What the thumb touches when it frees a fishing reel's spool is a small grip on the end of a swinging lever.

- It goes on a knurled metal stud, 4.08 mm across and 6.8 mm long, that stands on a flange 7.2 mm across. It must stay on without glue.
- The lever swings 88°. At both ends of the swing the rim of the side plate passes 4.7 mm from the stud's axis, and the grip may not rub on it.
- The thumb pushes sideways, normally with less than 15 N and at worst with 50 N.
- Wet hands, salt, sun, and no sharp edges.
- 20,000 a year are needed.

With the rim 4.7 mm from the axis, the grip can be little more than 8 mm across. I make it 8.2 mm at the flange, which leaves 0.6 mm to the rim, and 9 mm long.

It is moulded in black polypropylene. This is tough enough to stretch over the knurl without splitting, and salt water doesn't harm it. The sides taper by 0.15 mm in radius toward the free end, so the piece leaves the mould easily. The free end has a 1 mm radius for the thumb.

The blind bore is 4.0 mm across, 0.08 mm less than the stud, and the knurl bites into it. At 7 mm deep it is 0.2 mm longer than the stud, so the grip closes against the flange. The wall is about 2 mm round the bore and 2 mm at the end, even enough to mould without sink marks.

The part in CadQuery (millimetres):

```python
"""Lever grip."""

import cadquery as cq

GRIP_D = 8.2
GRIP_L = 9
STUD_D = 4

result = (
    cq.Workplane("XZ")
    .polyline([(0, 0), (GRIP_D / 2, 0), (GRIP_D / 2 - 0.15, GRIP_L), (0, GRIP_L)])
    .close()
    .revolve(360, (0, 0), (0, 1))
    .faces(">Z")
    .edges()
    .fillet(1)
    .faces("<Z")
    .workplane()
    .hole(STUD_D, GRIP_L - 2)
)
```
